- Back and both sides of an outdoor meter box; carries all the inner parts and hangs on the wall.
- Datum: outside of back, underside, centre line. Box 279.4 wide; roof's underside at height 370; front cover's inner face at depth 106.3.
- Bottom and roof are spot-welded to back and sides: the bottom's flanges inside, up to height 15, the roof's skirt outside, down to 355.8.
- Inner parts stand at depth 7.5 on M5 screws. From the meter axis (height 185.7): (±36.5, ±18), (18.3, ±18), (±57.5, 0), (-105, -100), (-55, -100). Pegs 6 across, 2 long, at (±50.5, ±36).
- Cover flanges, 275.8 apart inside, reach back to depth 93.3. Their tabs, 3.4 wide at depth 98.7, hang at height 15.5 and must not slip forward. The cover's top flange crosses the sides, back to depth 94.3, and dips nearly to height 352 as the cover swings off.
- Wall: 1/4 in screws, outer ones 228.6 apart, back 3.2 off the wall.
- Conduit holes: 34.5, 49.7 or 74.6 in each side; also 62.7 in the back.
- Push: 245 N at each (±36.5, ±36.5).
- 100,000 a year.

One folded U gives back and sides without a seam. At 100,000 a year a progressive die lances and embosses it flat, then folds it, from 1.52 mm galvanised DX51D.

The inner parts need a level 6 mm above the sheet, so I raise a 160 x 150 pad and a small one, 66 x 16, at the lower left. M5 would get only 1.52/0.8 = 1.9 pitches of thread here, so ten 6.4 holes take clinch nuts.

Seven bosses, 3.2 high, set the wall gap. Two ribs of the same height, at 99 either side, reach the wall, so the 980 N push does not hang on the bosses alone.

From depth 88.6 the sides step in by 2.2, to 275 across, and the cover's flanges slide over them. The tabs ride in notches whose floor rises 1.8 over 11.3, or 9 degrees, shallow enough for friction to hold them.

Each knockout ring hangs on one tie, from 5 wide inside to 14 outside, so the inner ring yields first.

The part in build123d (millimetres):

```python
"""Shell. Back and sides, lying on the back."""

from math import radians, sqrt, tan
from build123d import *

T, R = 1.52, 1.52  # 16 gauge sheet, inside bend radius
BEND = T + R
WIDTH, HEIGHT, DEPTH = 279.4, 371.5, 106.3
SIDE = WIDTH / 2
WALL_H, WALL_EDGE = HEIGHT - BEND, DEPTH - 0.5  # the walls end in the bends of cap and cover
STEP, STEP_AT, STEP_ANGLE = 2.2, 88.6, 30  # the sides step in behind the cover's flanges
METER_H = 185.7
PAD_W, PAD_L, PAD_R = 160, 150, 30
PAD_RISE = 6
CLINCH_HOLE = 6.4
BOSS_D, BOSS_RISE, BOSS_HOLE, BOSS_X = 14, 3.2, 7, 114.3  # wall bosses for 1/4 in screws
BOSSES = [(x, 341.5) for x in (-BOSS_X, 0, BOSS_X)] + [(x, 28.5) for x in (-BOSS_X, -54, 54, BOSS_X)]
PROP, PROP_X = (8, 110, 3), 99
JIG_D = 3  # holes in the outer sheet for the pins of the spot-welding jig
LOW_JIGS, LOW_JIG_H = (10, 73.5), 6
KO_TIES = {74.6: 14, 62.7: 11, 49.7: 8, 44: 7, 34.5: 5, 28.2: 4, 22.2: 4, 12.7: 3}  # hole: width of its tie
SIDE_RINGS = (74.6, 49.7, 34.5)  # trade sizes 2 1/2, 1 1/2 and 1
KO_RINGS = (74.6, 62.7, 49.7, 34.5)  # back: trade size 2 as well
KO_RISE, KO_RAMP, TIE_L = 0.8, 2.6, 3.4  # a joggle in the tie sets each ring half out, still wedged in the sheet
KO_CUT = 0.04  # the sheared faces touch and the powder seals them; drawn as a slit
KO_H, SIDE_KO_DEPTH = 60, 46
TAB_H = 15.5
NOTCHES = [[(TAB_H - 2, DEPTH, 0), (TAB_H - 0.2, 95, 1), (TAB_H + 3, 95, 1), (TAB_H + 3, DEPTH, 0)],
           [(333, DEPTH, 0), (333, 98, 3), (341, 98, 3), (341, DEPTH, 0)],
           [(352, DEPTH, 0), (352, 93.4, 1), (WALL_H, 93.4, 0), (WALL_H, DEPTH, 0)]]
JAW_PITCH = 73  # ANSI C12.7 socket: upright blades 19 x 2.4
PEG_HOLE = 6.25
PEG_AT = (14, 36)
WELL_AT = 18
BOND_X = 18.3
BOND_AT = 18
STRAP_W = 16
GROUND_AT, GROUND_FIX = (-80, -100), 25  # from the meter's axis, clear of lugs and conduit fittings; to each screw
GROUND_L = 62
GROUND_PAD = (GROUND_L + 4, STRAP_W, 3)
TOE_SCREW = 57.5


def both_sides(half):
    """A line that starts on the middle, with its mirror image."""
    return [(-x, y) for x, y in half[:0:-1]] + half[1:]


def strip(points, t=T, r=R):
    """Section of bent sheet about the corners of its middle line."""
    with BuildSketch() as section:
        for side in (Side.LEFT, Side.RIGHT):
            with BuildLine():
                FilletPolyline(points, radius=r + t / 2)
                offset(amount=t / 2, side=side)
            make_face()
    return section.sketch


def emboss(top, rise, planes):
    """Raises a flat top with 45 degree walls from the sheet under each plane."""
    with BuildPart() as form:
        with BuildSketch():
            add(top)
            offset(amount=rise)
        extrude(amount=rise, taper=45)
    add([plane * form.part for plane in planes])
    add([plane.offset(-T) * form.part for plane in planes], mode=Mode.SUBTRACT)


def tie_at(d):
    """How far a ring's tie lies from its middle."""
    return sqrt(d**2 - KO_TIES[d] ** 2) / 2


TIE_LINE = [(TIE_L / 2, 0), (KO_RAMP / 2, 0), (-KO_RAMP / 2, KO_RISE), (-TIE_L / 2, KO_RISE)]


def knockout(plane, rings):
    """Lances rings, set out and back by turns. The plane is the middle of the sheet, with x toward the ties."""
    for d in rings:
        with BuildPart(mode=Mode.PRIVATE) as cut:
            Cylinder(d / 2, 2 * T)
            with Locations((tie_at(d), 0)):
                Box(TIE_L, KO_TIES[d], 2 * T)
        with BuildPart(mode=Mode.PRIVATE) as ring:
            with Locations((0, 0, KO_RISE)):
                Cylinder(d / 2 - KO_CUT, T)
            with Locations((tie_at(d), 0, KO_RISE)):
                Box(TIE_L, KO_TIES[d], T, mode=Mode.SUBTRACT)
            with BuildSketch(Plane.XZ), Locations((tie_at(d), 0)):
                add(strip(TIE_LINE))
            extrude(amount=KO_TIES[d] / 2, both=True)
        add(plane * cut.part, mode=Mode.SUBTRACT)
        add(plane * ring.part)
        plane = Plane(plane.offset(KO_RISE).origin, plane.x_dir, -plane.z_dir)


SHELL_LINE = [(0, T / 2), (SIDE - T / 2, T / 2), (SIDE - T / 2, STEP_AT),
              (SIDE - T / 2 - STEP, STEP_AT + STEP / tan(radians(STEP_ANGLE))), (SIDE - T / 2 - STEP, WALL_EDGE)]
BLOCK_SCREWS = [(s * JAW_PITCH / 2, y) for s in (1, -1) for y in (WELL_AT, -WELL_AT)]
NEUTRAL_SCREWS = [(BOND_X, s * BOND_AT) for s in (1, -1)]
TOE_SCREWS = [(s * TOE_SCREW, 0) for s in (1, -1)]
BAR_SCREWS = [(GROUND_AT[0] + s * GROUND_FIX, GROUND_AT[1]) for s in (1, -1)]
CLINCH_NUTS = BLOCK_SCREWS + NEUTRAL_SCREWS + TOE_SCREWS + BAR_SCREWS
PEGS = [(s * (JAW_PITCH / 2 + PEG_AT[0]), y) for s in (1, -1) for y in (PEG_AT[1], -PEG_AT[1])]

with BuildPart() as shell:
    with BuildSketch(Plane.XZ):
        add(strip(both_sides(SHELL_LINE)))
    extrude(amount=WALL_H, dir=(0, 1, 0))
    with BuildSketch(Plane.YZ):
        for notch in NOTCHES:
            with BuildLine():
                FilletPolyline([p[:2] for p in notch], radius=[p[2] for p in notch], close=True)
            make_face()
        with Locations([(LOW_JIG_H, depth) for depth in LOW_JIGS]):
            Circle(JIG_D / 2)
    extrude(amount=SIDE, both=True, mode=Mode.SUBTRACT)
    for size, (x, y) in (((PAD_W, PAD_L, PAD_R), (0, 0)), (GROUND_PAD, GROUND_AT)):
        with BuildSketch(mode=Mode.PRIVATE) as pad:
            RectangleRounded(*size)
        emboss(pad.sketch, PAD_RISE, [Plane((x, METER_H + y, T))])
    with BuildSketch(mode=Mode.PRIVATE) as boss:
        Circle(BOSS_D / 2)
    emboss(boss.sketch, BOSS_RISE, [Plane(at, z_dir=(0, 0, -1)) for at in BOSSES])
    with BuildSketch(mode=Mode.PRIVATE) as prop:
        RectangleRounded(*PROP)
    emboss(prop.sketch, BOSS_RISE, [Plane((s * PROP_X, METER_H), x_dir=(1, 0, 0), z_dir=(0, 0, -1)) for s in (1, -1)])
    with Locations(BOSSES):
        Hole(BOSS_HOLE / 2)
    for d, places in ((CLINCH_HOLE, CLINCH_NUTS), (PEG_HOLE, PEGS)):
        with Locations((0, METER_H)), Locations(places):
            Hole(d / 2)
    knockout(Plane((0, KO_H, T / 2), x_dir=(0, 1, 0)), KO_RINGS)
    for s in (1, -1):
        knockout(Plane((s * (SIDE - T / 2), KO_H, SIDE_KO_DEPTH), x_dir=(0, 1, 0), z_dir=(s, 0, 0)), SIDE_RINGS)

result = shell.part
```
